In rain and dirt, leakage current creeps along the surface of a 12 kV bushing, so its resin core needs a weatherproof cover with at least 480 mm of creepage. The core lies horizontally; from its flange's outer face it is 86 mm across for 21.5 mm, then 40 mm across from 26 to 194 mm, and narrows to 31 mm before it ends at 216 mm, just short of a terminal collar. A 1 mm pad of hard aramid paper bored 95 mm, then two earthed steel plates bored 100 mm, are later pushed over the finished cover and stay on its first 7 mm; the cover serves outdoors from -40 to 50 °C without care, at 4,800 pieces a year.

The core offers only 216 mm of length, so the surface has to be folded. Silicone withstands weather and is injected straight onto the primed core, which leaves no gap for water.

Eight sheds stand 23 mm apart, most of them 105 mm across on a 48 mm root. A full shed adds two flanks of 29 mm, a 5 mm rim and 9 mm of root, less about 3 mm for the roundings: some 69 mm for each 23 mm of length. The whole cover reaches about 545 mm.

The mould parts along the axis, so the flanks lie in its opening direction. Each shed therefore thins from 14 mm at the root to 5 mm at the rim, which gives 9° of draft.

All rims are wider than the pad's 95 mm bore, and most are wider than the plates' 100 mm, but they are soft enough to bend through both. The plates come to rest round a plain 94 mm neck with 3 mm to spare, the pad with 0.5 mm. The skin on the core is 4 mm thick, and the outer end steps down to 39 mm.

The model, in CadQuery:

```python
"""Bushing sheds.

The solid's z runs outward along the core from the flange's inner face, so the cover starts at z = 16, on the outer face.
The places named X are measured from the middle plane of the switch's tank, 190 further in than z = 0.
"""

import cadquery as cq

TANK_W = 370
SIDE_X = TANK_W / 2
SEAT_T = 5
FLANGE_T = 16
FLANGE_X = SIDE_X + SEAT_T
NECK_X = FLANGE_X + FLANGE_T
SHED_X, SHED_PITCH, SHED_RIM, SHED_ROOT, NECK_D = 229, 23, 5, 14, 94
SHED_D = [100, 105, 105, 105, 105, 105, 96, 105]
ROOT_D, RUBBER_T = 48, 4  # for 540 of creepage
NOSE_X, NOSE_D, NOSE_STEPS = 422, 39, ((55, 405), (47, 413))


def outline(corners):
    """A closed outline through corners (a, b) or (a, b, radius)."""
    points = [c[:2] for c in corners]
    sketch = cq.Sketch().polygon([*points, points[0]])
    for a, b, radius in (c for c in corners if len(c) == 3):
        sketch = sketch.vertices(cq.selectors.NearestToPointSelector((a, b, 0))).fillet(radius).reset()
    return sketch


def core_skin():
    """The core's surface under the rubber."""
    neck, root, nose, t = NECK_D / 2, ROOT_D / 2, NOSE_D / 2, RUBBER_T
    return [(neck - t, NECK_X), (neck - t, SHED_X + SHED_RIM / 2 - t, 3), (root - t, SHED_X + SHED_ROOT / 2 - t, 5),
            (root - t, NOSE_X - 22), (nose - t, NOSE_X - 12), (nose - t, NOSE_X)]


def from_flange(corners):
    return outline([(r, x - FLANGE_X, *radius) for r, x, *radius in corners])


skin = []
for k, d in enumerate(SHED_D):
    x = SHED_X + k * SHED_PITCH
    skin += [(ROOT_D / 2, x - SHED_ROOT / 2, 2.5), (d / 2, x - SHED_RIM / 2, 2.5), (d / 2, x + SHED_RIM / 2, 2.5), (ROOT_D / 2, x + SHED_ROOT / 2, 2.5)]
nose, start = [], skin[-1][1] + 1
for d, end in (*NOSE_STEPS, (NOSE_D, NOSE_X)):
    nose += [(d / 2 + 1, start, 2), (d / 2, end, 2)]
    start = end + 1
section = from_flange([(NECK_D / 2, NECK_X), (NECK_D / 2, SHED_X - SHED_ROOT / 2, 2.5), *skin[1:-1], *nose, *core_skin()[::-1]])

result = cq.Workplane("XZ").placeSketch(section).revolve(360, (0, 0, 0), (0, 1, 0))
```
